This cover closes the front of a robot's lifting head, through which two moving ribs carry the tools. Datum: the foot of the head's back plate, on its rear face; y forward, z up.

- Back plate: 114.6 wide, M3 threads in both side edges at y = 4, z = 20 and 131.
- Floor plate below z = 0. The head is 272 high.
- A rear hood takes over behind y = 9 from z = 152 up.
- Inside, moving screw heads reach y = 51. Outside, the tool carrier starts at y = 57.
- Ribs: 6 thick at x = ±22, 40 high; their lower edge travels from z = 35 to 155. At both ends 25 mm must stay free for a fingertip.
- Five small tubes and a lead leave together at x = -44, z = 256, through an 18 mm grommet.
- The bridge's front lies at y = -16.8, and bulges to y = -8.8 between z = 54 and 111. The cover travels along it.

300 a year; removable with a hex key.

There are only 6 mm between the moving screw heads and the tool carrier. A face of 1.2 mm sheet from y = 52 to 53.2 fits, with 1 mm inside and 3.8 mm outside.

The cover is an open box in DC01, 117 mm wide, with sides and top folded back from the face. The sides reach y = -15 at the bottom, to close the gap toward the bridge, and are notched back to y = -7 from z = 52 to 113, where the bridge bulges. Above z = 151.7 they stop at y = 9.3, so that the rear hood meets them.

Each rib gets its own slit, 8 mm wide, with 1 mm free on each side. The slits run from z = 9 to 221, which leaves 26 mm beyond the ribs at both ends of travel.

Four M3 screws through the sides hold it, and it comes off forward once the tools and tubes are removed. Laser cutting and bending handle all of this without tooling, and powder coat finishes it.

The model, in build123d:

```python
"""Head front cover."""

from itertools import product as combinations
from build123d import *

UP = Vector(0, 0, 1)
RIGHT = Vector(1, 0, 0)
FRONT = Vector(0, 1, 0)


def both(size, about=0):
    return about - size, about + size


def grid(xs, ys, zs):
    """Every point with one of these x, y and z."""
    return [Vector(p) for p in combinations(*(v if isinstance(v, (tuple, list, range)) else [v] for v in (xs, ys, zs)))]


CLEAR = {3: 3.4, 4: 4.5, 5: 5.5, 6: 6.6, 8: 9.0}
COVER_T = 1.2
COVER_RELIEF = 3.2
HEIGHT = 631
BEAM_Z = 432
BAND_BULGE = 8
BAND_BULGE_Z = (-18, 37)
SLIT = 8
HEAD_Z = 359
HEAD_W = 117
HEAD_TOP = HEIGHT - HEAD_Z
HEAD_FRONT = 53.2
HEAD_SKIRT = -15
HOOD_LOW = 152
FRONT_SCREW_Z = (20, 131)
SIDE_SCREW_Y = 4
Z_TRAVEL = 120
BACK_THIN = 8
SLIDE_Z = 171
TUBE_HOLE_X, TUBE_HOLE_Z = -44, 256
CARRIER_RIB_X = both(22)
CARRIER_RIB_Z = (-16, 24)
FINGER_GAP = 26
SECTION = {"x": Plane.YZ, "y": Plane.XZ, "z": Plane.XY}


def ends(size):
    """A size is a (from, to) pair, or a width about zero."""
    return tuple(sorted(size)) if isinstance(size, tuple) else both(size / 2)


def facing(points, way):
    return [Location(Plane(origin=p, z_dir=way)) for p in points]


def prism(corners, axis, span, mode=Mode.ADD):
    """An outline (u, v) or (u, v, corner radius), extruded along an axis."""
    low, high = ends(span)
    with BuildSketch(mode=Mode.PRIVATE) as outline:
        Polygon(*[c[:2] for c in corners], align=None)
        for u, v, radius in (c for c in corners if len(c) == 3 and c[2]):
            fillet(outline.vertices().sort_by_distance((u, v, 0))[0], radius)
    way = {"x": RIGHT, "y": FRONT, "z": UP}[axis]
    extrude(Pos(way * low) * (SECTION[axis] * outline.sketch), amount=high - low, dir=way, mode=mode)


def block(x, y, z, r=0, axis="z", mode=Mode.ADD):
    """A box, with its edges along one axis rounded."""
    sizes = {"x": x, "y": y, "z": z}
    span = sizes.pop(axis)
    (u0, u1), (v0, v1) = map(ends, sizes.values())
    prism([(u0, v0, r), (u1, v0, r), (u1, v1, r), (u0, v1, r)], axis, span, mode)


def pocket(x, y, z, r=0, axis="z"):
    block(x, y, z, r, axis, Mode.SUBTRACT)


def boss(points, way, d, length, mode=Mode.ADD):
    with Locations(*facing(points, way)):
        Cylinder(d / 2, length, align=(Align.CENTER, Align.CENTER, Align.MIN), mode=mode)


def drill(points, way, d, depth):
    """Holes into the face that looks that way."""
    boss(points, -way, d, depth, Mode.SUBTRACT)


def folded(line, axis, span, t, r=None):
    """Sheet on the left of a right-angled line, bent at each corner."""
    r, points = r or t, [Vector(p) for p in line]
    ways = [(b - a).normalized() for a, b in zip(points, points[1:])]
    left = [UP.cross(w) * t for w in ways]
    near, far = [(points[0], 0)], [(points[0] + left[0], 0)]
    for k, corner in enumerate(points[1:-1]):
        turns_left = ways[k].cross(ways[k + 1]).Z > 0
        near.append((corner, r + t if turns_left else r))
        far.append((corner + left[k] + left[k + 1], r if turns_left else r + t))
    outline = near + [(points[-1], 0), (points[-1] + left[-1], 0)] + far[::-1]
    prism([(p.X, p.Y, radius) for p, radius in outline], axis, span)


def open_box(width, z, face, rim):
    """A face across y, with its two sides and its top folded toward the rim."""
    t, gap, half, (low, top) = COVER_T, COVER_RELIEF, width / 2, z
    way = 1 if rim > face else -1
    folded([(-half, rim), (-half, face), (half, face), (half, rim)][::way], "z", (low, top - gap), t)
    folded([(rim, top), (face, top), (face, low)][::way], "x", width - 2 * gap, t)
    block(width - 2 * t - 0.4, (face + way * gap, rim), (top - t, top))
    for side in (-1, 1):
        block((side * (half - t), side * half), (face + way * gap, rim), (low, top))


band, slit = BEAM_Z - HEAD_Z, (SLIDE_Z - Z_TRAVEL + CARRIER_RIB_Z[0] - FINGER_GAP, SLIDE_Z + CARRIER_RIB_Z[1] + FINGER_GAP)
with BuildPart() as part:
    open_box(HEAD_W, (0.3, HEAD_TOP), HEAD_FRONT, HEAD_SKIRT)
    pocket(HEAD_W, (HEAD_SKIRT, BACK_THIN + 1.3), (HOOD_LOW - 0.3, HEAD_TOP))
    pocket(HEAD_W, (HEAD_SKIRT, HEAD_SKIRT + BAND_BULGE), (band + BAND_BULGE_Z[0] - 3, band + BAND_BULGE_Z[1] + 3))
    for x in CARRIER_RIB_X:
        pocket(both(SLIT / 2, x), (HEAD_FRONT - COVER_T, HEAD_FRONT), slit, 2, "y")
    drill([(TUBE_HOLE_X, HEAD_FRONT, TUBE_HOLE_Z)], FRONT, 18, COVER_T)
    drill(grid(HEAD_W / 2, SIDE_SCREW_Y, FRONT_SCREW_Z), RIGHT, CLEAR[3], HEAD_W)

result = part.part
```
